One of two jaws in an underwater gripper. A pin on a sliding rod swings both at once. Datum: this jaw's pivot axis; "ahead" is toward the tip, "inward" toward the other pivot, 43 mm away.

- Pivot: a 5 mm pin in two flanged bushes, 7 mm outside, barrels 4 mm long, flanges 1 mm thick, in a slot 10.3 mm wide.
- Drive pin: 21.5 mm inward, moving straight from 3.3 mm ahead (shut) to 9.8 mm ahead (open) while the jaw turns 16°.
- The pin carries a block of 9 × 7.9 × 3.9 mm that slides in this jaw, its centre 21.7 to 23.6 mm from the pivot. The other jaw's heel needs the upper half of the space round the pin.
- Shut, the tips meet 107.5 mm ahead and 18.7 mm inward.
- Tip grip 59 N. The block presses with 293 N then, and 830 N at worst: near open, if one jaw takes the rod's whole force at the motor's current limit.
- Wet, slippery objects in sea water.
- 800 needed yearly.

The jaw is a flat lever, so I mill it from 7075-T651 plate, hard anodise it against wear from the block and have the coat sealed against sea water. A thickness of 8 mm plus two bush flanges leaves 0.3 mm in the 10.3 mm slot.

Round the drive pin the heel is cut to 3.9 mm, the lower half, over a 13.5 mm radius, which leaves the other jaw its room. The slot is 8 mm wide and points at the pivot. Its length is the block's 9 mm, 1.9 mm of sliding and 0.35 mm to spare at each end, 11.6 mm in all.

The heel is the weak place. I estimate 115 MPa in the slot's corners at 293 N, with the jaws shut. At 830 N near open the block's centre is also 6.75 mm from the slot's inner end instead of 4.85 mm, so the corners see about 115 × 830/293 × 6.75/4.85 = 450 MPa. The commoner 6061-T6 yields at some 275 MPa and would give way there, so the plate is 7075-T651, which yields at some 500 MPa. That leaves only a tenth to spare, so the heel is to be tested at 830 N near open. Bare 7075 also corrodes sooner in sea water than 6061, so a jaw whose slot is worn through the coat is to be replaced. The other jaw's heel can meet the same load, and I ask its designer for the same plate and finish.

Ahead of the pivot the arm bows outward, so thicker objects fit behind the tips. Three windows take out mass. Eight gullets, 3 mm apart and 0.7 mm deep, give the tip its bite on slippery things.

CAD program (build123d, mm):

```python
"""Far jaw. The pivot is at the origin, ahead is -x and inward is -y; it is drawn with the drive pin 8 mm ahead."""

import math
from build123d import *

BREAK = 0.3  # small edges
JAW_THICK = 8  # 7075-T651 plate for the heel's sake, hard anodised and sealed
PIVOT_Y, DRIVE_X = 21.5, -8
FAR_OUTLINE = [(10.5, 2, 7), (-25, 24.5, 90), (-61, 36, 90), (-87, 31, 0.5), (-86, 27, 2.5), (-103, 21, 9), (-110, 2.5, 1),
               (-78, 14.5, 35), (-52, 5, 120), (-23.5, -10, 1), (-20, -9.5, 2.5), (-13.5, -13.5, 2.5), (-16.5, -26.5, 3), (-3, -32, 3)]
FAR_WINDOWS = [[(-7.5, 8, 2.5), (-24, 18, 100), (-42, 27, 4), (-44, 6.5, 3), (-20, -7, 2.5)],
               [(-44.5, 28, 4), (-65, 31, 80), (-82.5, 29, 3), (-73.5, 16.5, 4), (-62, 14, 50), (-46.5, 8.5, 2.5)],
               [(-82.5, 24, 2.5), (-100.5, 18.5, 8), (-104.5, 8.5, 2.5), (-90, 13, 40), (-75.5, 15, 2.5)]]
FAR_TEETH = ((-86, 11), 8)
TOOTH_PITCH, GULLET_D, GULLET_DEPTH = 3, 2, 0.7
LAP_RADIUS, LAP_PLAY = 13.5, 0.2  # the heels are halved round the drive pin
JAW_SHUT, JAW_OPEN = 11.75, 4.2  # degrees until the tips meet, and until they stand 60 apart
BLOCK_LENGTH, BLOCK_WIDTH, BLOCK_RADIUS = 9, 8, 1.25
BLOCK_END_ROOM = 0.35
HEEL_SLANT = math.degrees(math.atan2(-DRIVE_X, PIVOT_Y))  # the two slots always cross, so each heel keeps the other's block in
LEVER_SHUT, LEVER, LEVER_OPEN = (PIVOT_Y / math.cos(math.radians(HEEL_SLANT + turn)) for turn in (-JAW_SHUT, 0, JAW_OPEN))  # from pivot to drive pin
HEEL_SLOT_LENGTH = BLOCK_LENGTH + LEVER_OPEN - LEVER_SHUT + 2 * BLOCK_END_ROOM
PIN_D = 5
JAW_BUSH = dict(bore=PIN_D, outer=7, length=5, flange=11)


def rounded_outline(corners):
    """A flat outline from its corners as (x, y, radius)."""
    with BuildSketch() as outline:
        with BuildLine():
            Polyline([corner[:2] for corner in corners], close=True)
        make_face()
        for x, y, radius in sorted(corners, key=lambda corner: corner[2]):
            fillet(outline.vertices().sort_by_distance((x, y, 0))[0], radius)
    return outline.sketch


def gullets(outline, teeth):
    """Centres of the gullets between a jaw's teeth, evenly spaced along its gripping edge."""
    (first, count), edge = teeth, rounded_outline(outline).face().outer_wire()
    start = min((k / 1000 for k in range(1000)), key=lambda at: (edge @ at - first).length)
    way = -1 if (edge % start).X > 0 else 1
    places = [(start + way * k * TOOTH_PITCH / edge.length) % 1 for k in range(count)]
    outward = Vector(0, 0, way * math.copysign(1, outline[-1][1]))
    return [edge @ at + (edge % at).cross(outward) * (GULLET_D / 2 - GULLET_DEPTH) for at in places]


def on_heel(side, lever):
    """A place on a heel's slot, with x pointing away from the pivot; side is 1 for the far jaw and -1 for the near one."""
    return Rot(0, 0, -side * (90 + HEEL_SLANT)) * Pos(lever, 0)


def heel_slot(side):
    with BuildSketch() as slot:
        with Locations(on_heel(side, (LEVER_SHUT + LEVER_OPEN) / 2)):
            RectangleRounded(HEEL_SLOT_LENGTH, BLOCK_WIDTH, BLOCK_RADIUS)
    return slot.sketch


outline = FAR_OUTLINE
windows = FAR_WINDOWS
teeth = FAR_TEETH
side = 1

with BuildPart() as jaw:
    extrude(rounded_outline(outline), JAW_THICK / 2, both=True)
    for window in windows:
        extrude(rounded_outline(window), JAW_THICK, both=True, mode=Mode.SUBTRACT)
    with Locations(*gullets(outline, teeth)):
        Cylinder(GULLET_D / 2, JAW_THICK, mode=Mode.SUBTRACT)
    with Locations((DRIVE_X, -side * PIVOT_Y, side * (JAW_THICK - LAP_PLAY) / 2)):
        Cylinder(LAP_RADIUS, JAW_THICK, mode=Mode.SUBTRACT)  # room for the other jaw's heel
    extrude(heel_slot(side), JAW_THICK, both=True, mode=Mode.SUBTRACT)
    Hole(JAW_BUSH["outer"] / 2)  # H7
    chamfer([e for e in jaw.edges().filter_by(GeomType.CIRCLE) if abs(e.radius - JAW_BUSH["outer"] / 2) < 0.01 and e.is_closed], BREAK)

result = jaw.part
```
